The gears at each arm end of our camera quadcopter need a cover that also lets in the motor's cooling air. Datum: rotor axis, 0° outward along the arm, z up from two eyes on the drive's carrier.

The eyes are at radius 17.2 mm, ±76°. They are 1.7 mm thick, and 2 x 8 mm tapping screws come up through them. Above each is a round socket, 4.4 mm wide and open on its outer side, in the edge of the carrier's deck. The cover goes round this deck, which has a radius of 17.6 mm about the rotor axis and 10.2 mm about the motor axis, and reaches up to z 5.2.

The cover stands in an opening in the shell: 19.55 mm radius about the rotor axis, 12.25 mm about the motor axis, which lies 16.8 mm inboard.

Inside, a gear of 14.7 mm radius turns up to z 10.6, and a 5.8 mm pinion on the motor axis reaches z 11.3. The gear's 7 mm hub rises through the cover to the propeller, whose underside is at z 20.5. Air must enter round that hub. The cover comes off for service. Quantity: 120,000 a year.

Nothing but fingers and grass loads this cover, so a 1.4 mm ABS shell is enough, injection moulded with 1.5° of draft.

Its outline follows what lies under it: at the foot, 19.3 mm radius over the gear and 12 mm over the pinion, 0.25 mm inside the shell's opening. The roof clears the gear by 2 mm and the pinion by 0.7 mm.

A neck of about 10.3 mm radius rises to z 18.5 and stops 2 mm below the propeller. Its 10 mm hole leaves a 1.5 mm ring round the turning hub, some 40 mm² for air. Drawing air in high up keeps the inlet away from the ground.

Two 4 mm posts stand in the sockets and rest on the eyes. They locate the cover, and the screws enter from below, so no head shows on top. Each post merges with the side wall, which steadies it. The pilots are 12 mm deep, well beyond the screws' reach.

CAD program (CadQuery, mm):

```python
"""Pod top. Heights here are 3 mm more than those counted from the eyes, whose top is at z 3."""

import math
import cadquery as cq

WALL = 1.4
DRAFT = 1.5
PILOT_D = 1.6
COVER_POST_R = 17.2
COVER_POST_ANGLES = (76, -76)
COVER_POST_D = 4
STEP_R, STEP_TOP, HUMP_R, NECK_R, NECK_TOP, NECK_HOLE_D, COVER_FOOT = 19.3, 17, 12, 10.7, 21.5, 10, 3
MODULE = 0.4
PINION_TEETH = 12
GEAR_TEETH = 72
MOTOR_OFFSET = MODULE * (PINION_TEETH + GEAR_TEETH) / 2


def round_pod(r, angles):
    return [(r * math.cos(math.radians(a)), r * math.sin(math.radians(a))) for a in angles]


CENTER = (0, 0)
MOTOR_AT = (-MOTOR_OFFSET, 0)
COVER_POSTS = round_pod(COVER_POST_R, COVER_POST_ANGLES)


def post(d, z0, z1, draft=0.5, places=(CENTER,)):
    """A round boss or core pin, d across at z0, that narrows toward z1."""
    return (
        cq.Workplane("XY", origin=(0, 0, z0))
        .pushPoints(list(places))
        .circle(d / 2)
        .extrude(z1 - z0, taper=draft)
    )


def pod_top_body(inset=0.0):
    body = cq.Workplane("XY")
    for r, top, edge, at in (
        (STEP_R, STEP_TOP, 2.2, CENTER),
        (HUMP_R, STEP_TOP - 0.6, 2, MOTOR_AT),
        (NECK_R, NECK_TOP, 2, CENTER),
    ):
        part = (
            post(2 * (r - inset), COVER_FOOT, top - inset, DRAFT, [at])
            .faces(">Z")
            .edges()
            .fillet(edge - inset)
        )
        body = body.union(part) if body.solids().size() else part
    return body


def make_pod_top():
    # two posts are screwed to the carrier from below
    cavity = pod_top_body(WALL).cut(post(COVER_POST_D, COVER_FOOT, STEP_TOP, -0.5, COVER_POSTS))
    return (
        pod_top_body()
        .cut(cavity)
        .cut(post(PILOT_D, COVER_FOOT, STEP_TOP - 2, places=COVER_POSTS))
        .cut(post(NECK_HOLE_D, STEP_TOP, NECK_TOP, 0))
    )


result = make_pod_top()
```
